Behind a cart's drive motor sit a 48 mm brake and a 34 mm encoder, which end 46 mm from the joint face of the motor's rear shield, and this part shields them from dust and splashes; the yearly need is 240. The shield is 80 mm across, enters the part with a 62 mm spigot 5 mm long that carries an O-ring, and passes three M4 screws on a 70 mm circle at 30, 150 and 270 degrees into the motor, while a fixed bar limits the length, screw heads included, to 60 mm. At 90 degrees a terminal box must seat on a plane 34 mm from the axis, with four M3 screws on a 34 x 38 mm pattern (34 mm across the axis) centred 26 mm from the joint face, and the motor's leads must be drawn out into it after the part is fitted.

The O-ring needs a round, smooth bore, so the cover is turned from 6061-T6 bar as a closed cup: 80 mm outside, 62 mm inside, 52 mm long with a 3 mm floor. That leaves 3 mm behind the encoder, and 4 mm screw heads stay within the 60 mm limit.

The 9 mm wall takes the three M4 screws through its full length in 4.5 mm holes, so no flange is needed outside the 80 mm diameter.

A flat is milled 34 mm from the axis, between two of those screws. In its middle only 3 mm of wall remains, which is where the 25 mm window for the leads goes. The M3 threads lie 17 mm to each side, where the bore curves away and the wall is about 8 mm thick, enough for a full thread in aluminium.

The model, in CadQuery:

```python
"""Motor cover. The outside of its closed end is z = 0, and the joint face with the rear shield is z = 52."""

from math import cos, radians, sin
import cadquery as cq

SIDES = (-1, 1)
CLEAR = {3: 3.4, 4: 4.5, 5: 5.5, 6: 6.6, 8: 9, 10: 11}  # ISO 273 medium
LEAD = 0.5


def polar(r, angle):
    return r * cos(radians(angle)), r * sin(radians(angle))


def circle_of(d, count, start=0):
    return [polar(d / 2, start + k * 360 / count) for k in range(count)]


def corners(dx, dy, y=0):
    return [(i * dx / 2, y + j * dy / 2) for i in SIDES for j in SIDES]


CASE_D = 80
BOLT_CIRCLE = 70
MOUTH_D = 62
COVER_BOLTS = circle_of(BOLT_CIRCLE, 3, 30)
COVER_L, COVER_END, COVER_FLAT, COVER_WINDOW, COVER_THREAD = 52, 3, 34, 25, 10
TERMINAL_HOLES = corners(34, 38)


def make_motor_cover():
    cover = (
        cq.Workplane("XY")
        .circle(CASE_D / 2)
        .extrude(COVER_L)
        .faces(">Z")
        .workplane()
        .hole(MOUTH_D, COVER_L - COVER_END)
        .faces(">Z")
        .edges()
        .chamfer(LEAD)
        .faces("<Z")
        .edges()
        .chamfer(1)
    )
    bolts = cq.Workplane("XY").pushPoints(COVER_BOLTS).circle(CLEAR[4] / 2).extrude(COVER_L)
    flat = (
        cq.Workplane("XY")
        .box(CASE_D, CASE_D, COVER_L, centered=(True, False, False))
        .translate((0, COVER_FLAT, 0))
    )
    side = cq.Workplane("XZ", origin=(0, COVER_FLAT, COVER_L / 2))
    window = side.circle(COVER_WINDOW / 2).extrude(COVER_THREAD)  # the leads are drawn out here once the cover is on
    terminals = (
        cq.Workplane("XZ", origin=(0, COVER_FLAT, COVER_L / 2))
        .pushPoints(TERMINAL_HOLES)
        .circle(3 / 2)
        .extrude(COVER_THREAD)
    )
    return cover.cut(bolts).cut(flat).cut(window).cut(terminals)


result = make_motor_cover()
```
